Cables pass through the middle of a robot joint, and a fast motor shaft turns round them. We need the tube that shields them. It turns slowly with the joint's output and also centres the next link.

Datum is the output face, plus toward the next link.

- Output ring: bore Ø10, from 0 to −11.
- Next link: bore Ø16, 4 or 5 mm thick, lying on the output face.
- Motor shaft: bore Ø11, from −32 to −80, at 3,000 rpm.
- Rubber seal lip: runs on the tube's outside at about −30, in grease, for Ø10.
- Fixed cable bush: starts at −82.5; don't touch it.

Inside go a 3.6 mm harness and a 2.2 mm cable, which twist as the joint turns. Plugs just under 7 mm across must pass one at a time. The tube carries no joint torque. Quantity: 150 a year.

The tube has to fit between 7 mm plugs and an Ø11 spinning shaft. I take an Ø8.3 bore and an Ø9.95 outside: the wall is 0.8 mm, and 0.5 mm stays free to the shaft.

So thin and long a piece needs a strong alloy, hence 7075-T6. It is turned against the tailstock and drilled from both ends, as the bore is 87 mm long. The seal lip rubs at π × 9.95 mm × 50/s = 1.6 m/s, which would wear bare aluminium, so the tube is hard anodised.

The first 9 mm behind the output face are Ø10.04 and press into the ring. In front, a collar of Ø15.96, 5 mm long, stops the tube on the face and centres the link. The rear end stops at −82, 0.5 mm before the bush. The front mouth has a 0.8 mm chamfer and the rear one 0.3 mm, so the twisting cables meet no sharp edge.

The model, in OpenSCAD:

```openscad
// Large cable tube.

$fn = 96;

slip = 0.04;  // off a shaft that is pushed in or bonded
press = 0.04;

ring = 9;
rim = -33.5;
stack = 20;
pilot = 5;

tube_d = 10;
tube_play = 0.05;
tube_bore = 8.3;
pilot_d = 16;
stator_seat = -11;
cap_flange = 4;
standoff_height = 14;

mouth_chamfer = 0.8;
edge_chamfer = 0.3;

// z of a motor housing's rear face, from its rim.
housing_end = stator_seat - stack;

// z of a cable tube's rear end, just short of the cable guide.
tube_end = rim + housing_end - cap_flange - standoff_height + 0.5;

// Its collar is the pilot for the next link; both mouths are chamfered for the cables, and its end for the shaft seal's lip.
module tube_outline() {
    bore_r = tube_bore / 2;
    collar_r = (pilot_d - slip) / 2;
    ring_r = (tube_d + press) / 2;
    tube_r = (tube_d - tube_play) / 2;

    polygon([
        [bore_r, pilot - mouth_chamfer],
        [bore_r + mouth_chamfer, pilot],
        [collar_r - edge_chamfer, pilot],
        [collar_r, pilot - edge_chamfer],
        [collar_r, 0],
        [ring_r, 0],
        [ring_r, -ring],
        [tube_r, -ring - 0.5],
        [tube_r, tube_end + edge_chamfer],
        [tube_r - edge_chamfer, tube_end],
        [bore_r + edge_chamfer, tube_end],
        [bore_r, tube_end + edge_chamfer]
    ]);
}

rotate_extrude()
    tube_outline();
```
